The front shell of a hotel delivery robot's base doubles as its touch sensor at creeping speed. Datum: floor, midway between the drive wheels; x right, y rearward, z up; mm.

- Moves 8 back, also at one side only.
- Hangs on four sleeves, 6 diameter, 4 long, flanges 16, under a steel face at z 85: (±190, −112), (±42, −209).
- On a steel face at y −232, height z 108: 10 mm springs at x ±55, seated at y −250; optical slots 10 wide at x ±95, mouths at y −244.5, beams 2 deeper; rubber buffers at x ±130, ending at y −247.
- Continues a fixed rear shell that starts at y +4.5: 440 wide, corners R70, ends bowed R2000 and 260 from datum.
- Fixed cover above z 188; a 2 mm lip lies on the front edge as far as y −205.
- Light strip 344 × 6 at z 133.
- Wheels run inside it: on a level floor the front casters swing 52 round (±136, −184), up to z 63; the drive wheels, 165 diameter, reach out to x ±207.5.
- Ground clearance 25 or more.
- 2,000 a year.

The shell must float freely, yet trip both switches reliably. I mould it in PC-ABS with 3 mm walls, drawn downward, so towers and ribs release in one direction and only the light slot needs a side core.

Four towers rise to the sleeves. Their 3 mm seats sit on 4 mm sleeves, so the screws clamp the sleeves and leave the bumper 1 mm of play. The side towers have slots 8 × 14 mm: a 6 mm sleeve then allows exactly 8 mm of travel.

If one side goes back alone, the shell turns by 8 in 380, and the front towers, 97 mm further forward, shift about 2 mm sideways. Their openings are therefore 12 × 15 mm, which gives 3 mm each way.

Ribs cradle the springs. Two more ribs end at the mouths of the optical slots, so they cut the beams after 2 mm. The rear edges stop at y −4.5, which leaves 1 mm to the rear shell when the whole bumper is back. If one side goes back alone, its rear edge, 410 mm from the far tower, moves 8 × 410/380 = 8.6 mm and still clears by 0.4 mm.

The model, in CadQuery:

```python
"""Bumper. Floats on four sleeves, so that either corner gives by the whole travel while the other stays out."""

import math
import cadquery as cq

WALL = 3
DRAFT = 1
BOW = 2000  # radius of the front and rear faces
BUMPER_TRAVEL = 8  # the bumper stands this far ahead of the fixed shells
LIP_T, LIP_END = 2, -205  # the lip along the bumper's top edge
HALF, FRONT, R_FRONT = 220, -260, 70  # base plan: half width, front, corner radius
SKIRT_Z = 30
SKIRT_TOP = 186.5
COVER_Z = 188
SKIRT_PROFILE = ((4, SKIRT_Z), (3.2, 82), (1.6, 83.5), (0, 190))  # inset, z
SKIRT_R = 8  # rounding of the bottom edge
STRIP = (344, 6, 133)  # light strip: length, height, z
STEP_Z = 85
CHASSIS_Y = 232
BUMPER_SPRING_X = 55
BUMPER_SPRING_L = 18
VANE_X = 95
BUMPER_Z = 108
SWITCH_H = 12.5
TOWERS = ((-190, 116), (-42, 213), (42, 213), (190, 116))
SLEEVE_D = 6
SLEEVE_L = 4

# centre of the right front corner, and the half angle of the bowed front
CORNER_X = HALF - R_FRONT
CORNER_Y = FRONT + BOW - math.sqrt((BOW - R_FRONT) ** 2 - CORNER_X**2)
BOW_ANGLE = math.asin(CORNER_X / (BOW - R_FRONT))


def plan(inset, z):
    """The front half of the outline, with straight sides, a bowed end and round corners."""
    half, r = HALF - inset, R_FRONT - inset
    x, y = CORNER_X + r * math.sin(BOW_ANGLE), CORNER_Y - r * math.cos(BOW_ANGLE)
    return (
        cq.Workplane("XY", origin=(0, 0, z))
        .moveTo(half, 0)
        .lineTo(half, CORNER_Y)
        .tangentArcPoint((x, y), relative=False)
        .threePointArc((0, FRONT + inset), (-x, y))
        .tangentArcPoint((-half, CORNER_Y), relative=False)
        .lineTo(-half, 0)
        .close()
    )


def hull(wall=0):
    """The front half of the solid that the profile sweeps round the plan, wall inside its skin."""
    bottom, top = SKIRT_PROFILE[0][1], SKIRT_PROFILE[-1][1]
    points = [cq.Vector(R_FRONT, bottom), *(cq.Vector(i, z) for i, z in SKIRT_PROFILE), cq.Vector(R_FRONT, top)]
    inward = [cq.Vector(b.y - a.y, a.x - b.x).normalized() for a, b in zip(points, points[1:])]
    corners = [p + (m + n) * (wall / (1 + m.dot(n))) for p, m, n in zip(points[1:-1], inward, inward[1:])]
    m, n = inward[:2]
    reach = (SKIRT_R - wall) * math.tan(m.getAngle(n) / 2)
    arc_start = corners[0] + cq.Vector(reach, 0)
    arc_end = corners[0] + cq.Vector(-n.y, n.x) * reach

    def section(x, y, angle, radius, depth):
        """The upright profile, its skin at radius from (x, y), filled inward to depth."""
        c, s = math.cos(angle), math.sin(angle)
        wp = (
            cq.Workplane(cq.Plane(origin=(x, y, 0), xDir=(c, s, 0), normal=(s, -c, 0)))
            .moveTo(radius - depth, bottom + wall)
            .lineTo(radius - arc_start.x, arc_start.y)
            .tangentArcPoint((radius - arc_end.x, arc_end.y), relative=False)
        )
        for corner in corners[1:]:
            wp = wp.lineTo(radius - corner.x, corner.y)
        return wp.lineTo(radius - depth, top - wall).close()

    bow = math.degrees(BOW_ANGLE)
    side = section(0, CORNER_Y, 0, HALF, HALF).extrude(CORNER_Y)
    corner = section(CORNER_X, CORNER_Y, BOW_ANGLE - math.pi / 2, R_FRONT, R_FRONT).revolve(
        90 - bow, (0, 0, 0), (0, 1, 0)
    )
    front = section(0, FRONT + BOW, -BOW_ANGLE - math.pi / 2, BOW, 100).revolve(2 * bow, (0, 0, 0), (0, 1, 0))
    half = side.union(corner)
    return half.union(half.mirror("YZ")).union(front)


def keep(x0, x1, y0, y1, z0, z1):
    return cq.Workplane("XY").box(x1 - x0, y1 - y0, z1 - z0, centered=False).translate((x0, y0, z0))


def rounded(w, h, r, places, z, height):
    """Upright blocks with round corners."""
    return (
        cq.Workplane("XY", origin=(0, 0, z))
        .pushPoints(places)
        .rect(w, h)
        .extrude(height)
        .edges("|Z")
        .fillet(r)
    )


def skirt_body(wall):
    """The hull with a drafted screw well sunk up into each tower."""
    body = hull(wall)
    r, depth = 26 / 2 + wall, 70
    for x, y in TOWERS:
        body = body.cut(
            cq.Workplane(
                obj=cq.Solid.makeCone(
                    r,
                    r + depth * math.tan(math.radians(DRAFT)),
                    depth,
                    cq.Vector(x, -y, STEP_Z - SLEEVE_L + wall),
                    cq.Vector(0, 0, -1),
                )
            )
        )
    return body


def skirt():
    """Half of the skirt, open below, with four towers that reach the chassis."""
    opening = (
        plan(8, SKIRT_Z - 1)
        .extrude(8)
        .cut(rounded(70, 40, 19, [(math.copysign(205, x), -y) for x, y in TOWERS[::3]], SKIRT_Z - 2, 10))
        .cut(rounded(124, 90, 19, [(0, -238)], SKIRT_Z - 2, 10))
        .cut(rounded(210, 40, 6, [(0, -259)], SKIRT_Z - 2, 10))
    )
    return (
        skirt_body(0)
        .cut(skirt_body(WALL))
        .intersect(keep(-300, 300, -300, -(BUMPER_TRAVEL + 1) / 2, 0, SKIRT_TOP))
        .cut(opening)
    )


seat_y = -CHASSIS_Y - BUMPER_SPRING_L
rib_z, lean = SKIRT_Z + 2, math.tan(math.radians(0.5))

# spring cradles and switch vanes
rib_ends = (
    (-7, seat_y + 6),
    (0, seat_y + (BUMPER_Z - 5 - rib_z) * lean),
    (7, seat_y + 6),
    (VANE_X - BUMPER_SPRING_X, (BUMPER_Z - rib_z) * lean - CHASSIS_Y - SWITCH_H),
)
ribs = (
    cq.Workplane("XY", origin=(0, 0, rib_z))
    .pushPoints([(sx * (BUMPER_SPRING_X + dx), y - 25 / 2) for sx in (1, -1) for dx, y in rib_ends])
    .rect(2.7, 25)
    .extrude(BUMPER_Z + 8 - rib_z, taper=0.5)
)
seats = (
    cq.Workplane("XY", origin=(0, 0, rib_z))
    .pushPoints([(sx * BUMPER_SPRING_X, seat_y + 2) for sx in (1, -1)])
    .rect(2.7, 8)
    .extrude(BUMPER_Z - 5.3 - rib_z, taper=0.5)
)
ribs = ribs.union(seats).intersect(hull(WALL / 2))

length, height, strip_z = STRIP
strip = (
    cq.Workplane("XZ", origin=(0, -230, strip_z))
    .rect(length, height)
    .extrude(80)
    .edges("|Y")
    .fillet(2.5)
)
slots = (
    cq.Workplane("XY", origin=(0, 0, STEP_Z))
    .pushPoints([(x, -y) for x, y in TOWERS[::3]])
    .slot2D(SLEEVE_D + BUMPER_TRAVEL, SLEEVE_D + 2, 90)
    .extrude(-6)
)
windows = rounded(
    SLEEVE_D + 6,
    SLEEVE_D + BUMPER_TRAVEL + 1,
    SLEEVE_D / 2,
    [(x, -y) for x, y in TOWERS[1:3]],
    STEP_Z - 6,
    6,
)

result = (
    skirt()
    .union(ribs)
    .cut(strip)
    .cut(keep(-300, 300, -300, LIP_END + 0.3, SKIRT_TOP - LIP_T, COVER_Z))
    .cut(slots)
    .cut(windows)
)
```
